Two handles of a tube bender each need a soft grip, so 8,000 a year. Each handle is a steel tube, 18 mm outside, with a 0.8 mm chamfer at its open end and a 30 mm length of knurling under the grip. The grip goes on over that end and covers it.

A gloved or oily hand pulls sideways with up to 210 N, and sometimes along the handle. The grip must not creep off or turn. During a bend one handle passes over the other with the axes about 52 mm apart, and 20 mm must stay free between the grips, so stay under 32 mm across. It sees rain, oil and cold vans.

A soft TPE moulding can hold itself on by stretch. The bore is 17.2 mm, so the 18 mm tube opens it by 0.8 mm, or nearly 5 percent. The stretched bore also beds into the knurling, which helps it hold when oil gets in, and no glue is needed. The bore stops 4 mm short of the outer end, which covers the tube's cut edge.

At 110 mm long the grip takes a gloved hand. It swells from 23.5 mm near the ends to 27 mm in the middle, which helps stop the hand sliding off and stays well under the 32 mm limit. Fourteen lengthwise flutes, 0.8 mm deep, resist turning in an oily hand. They are shallow enough for the soft part to strip from a two-part mould, and they leave at least 4.1 mm of wall in the barrel. Three fine rings mark each end. The core draws out through the open mouth.

The model, in CadQuery:

```python
"""Grip."""

import cadquery as cq

GRIP_L, GRIP_D, GRIP_WAIST, GRIP_COLLAR = 110, 27, 23.5, 24.5
MOUTH_L, CAP_L, SWELL_L, MOUTH_R, CAP_R = 9, 13, 20, 1, 3
RINGS, RING_PITCH, RING_R = 3, 2, 0.5
FLUTES, FLUTE_R, FLUTE_DEPTH = 14, 4, 0.8
GRIP_BORE, GRIP_END = 17.2, 4

collar, waist, barrel, bore = GRIP_COLLAR / 2, GRIP_WAIST / 2, GRIP_D / 2, GRIP_BORE / 2
near, far, floor = MOUTH_L, GRIP_L - CAP_L, GRIP_L - GRIP_END

# the swells run tangent into the barrel
swell_r = (SWELL_L**2 + (barrel - waist) ** 2) / (2 * (barrel - waist))

grip = (
    cq.Workplane("XZ")
    .moveTo(0, floor)
    .lineTo(0, GRIP_L)
    .lineTo(collar, GRIP_L)
    .lineTo(waist, far)
    .radiusArc((barrel, far - SWELL_L), swell_r)
    .lineTo(barrel, near + SWELL_L)
    .radiusArc((waist, near), swell_r)
    .lineTo(collar, 0)
    .lineTo(bore, 0)
    .lineTo(bore, floor)
    .close()
    .revolve(360, (0, 0, 0), (0, 1, 0))
)
grip = grip.faces(">Z").edges("%CIRCLE").fillet(CAP_R)
grip = grip.faces("<Z").edges(cq.selectors.RadiusNthSelector(-1)).fillet(MOUTH_R)

ring_points = [
    (collar - 0.2, middle + (i - (RINGS - 1) / 2) * RING_PITCH)
    for middle in (near - 2 * RING_PITCH, far + 2 * RING_PITCH)
    for i in range(RINGS)
]
rings = (
    cq.Workplane("XZ")
    .pushPoints(ring_points)
    .circle(RING_R)
    .revolve(360, (0, 0, 0), (0, 1, 0))
)

flutes = (
    cq.Workplane("XY", origin=(0, 0, (near + far) / 2))
    .polarArray(barrel - FLUTE_DEPTH + FLUTE_R, 180 / FLUTES, 360, FLUTES)
    .cylinder(far - near, FLUTE_R)
)

result = grip.cut(rings).cut(flutes)
```
